Between the cells of a 56 V traction battery and the bare aluminium tray they stand on, we need a lasting insulator.

The cells have metal cans in a thin film that can chafe through. They stand in two rows, 596 mm long and 361 mm wide overall, and weigh 86 kg together. Steel end plates stand on the same tray floor, close against both ends of the block, and must sit flat on it. The block's length includes a 2.2 mm foam pad at each end. It may be off by 4 mm, and the end plates follow it by up to 2 mm each. Their lower edges next to the cells are bends with an outside radius of 10.3 mm. The tray is 411 mm wide inside.

The vehicle shakes all day on rough ground, and the bay can reach 50 °C. Cells are slid in along the tray during assembly, so the insulator must stay put and must not catch. Everything above is set out for an insulator of 1 mm. Forty a year.

PET suits this: it insulates far beyond 56 V at 1 mm, resists chafing and stays firm at 50 °C. The cells press on it with only 86 x 9.81 / (2 x 8 x 0.072 x 0.174) = 4.2 kPa, so it won't creep. A softer foam would let the cells sink and work on their busbars.

The sheet is a plain rectangle of 596 x 361 mm, the outline of the cell block. If the block comes out 4 mm short, the sheet reaches 2 mm under each end plate. The plates still sit flat, as their rounded edges clear a 1 mm sheet for 10.3 - √(10.3² - 9.3²) = 5.9 mm. A sheet that reached further in would lift them. If the block comes out 4 mm long, the sheet ends 2 mm short of each end plate, but the cells still stand wholly on it, as the last 2.2 mm of the block are foam. Across the tray it leaves 25 mm free on each side, where no cell stands.

It is glued to the tray, so that it stays put while the cells slide over it. The corners have a 3 mm radius, which keeps them from lifting. Laser cutting needs no die for 40 sheets a year.

CAD program (CadQuery, mm):

```python
"""Base sheet."""

import cadquery as cq

T1 = 1
CELL = (72, 174, 204)
CELL_ROW = 93.5
CELLS = 8
PAD_SET = 2.2
CELL_PITCH = CELL[0] + PAD_SET
STACK_HALF = (CELLS * CELL_PITCH + PAD_SET) / 2

half = CELL_ROW + CELL[1] / 2
result = (
    cq.Workplane("XY")
    .rect(2 * STACK_HALF, 2 * half)
    .extrude(T1)
    .edges("|Z")
    .fillet(3)
)
```
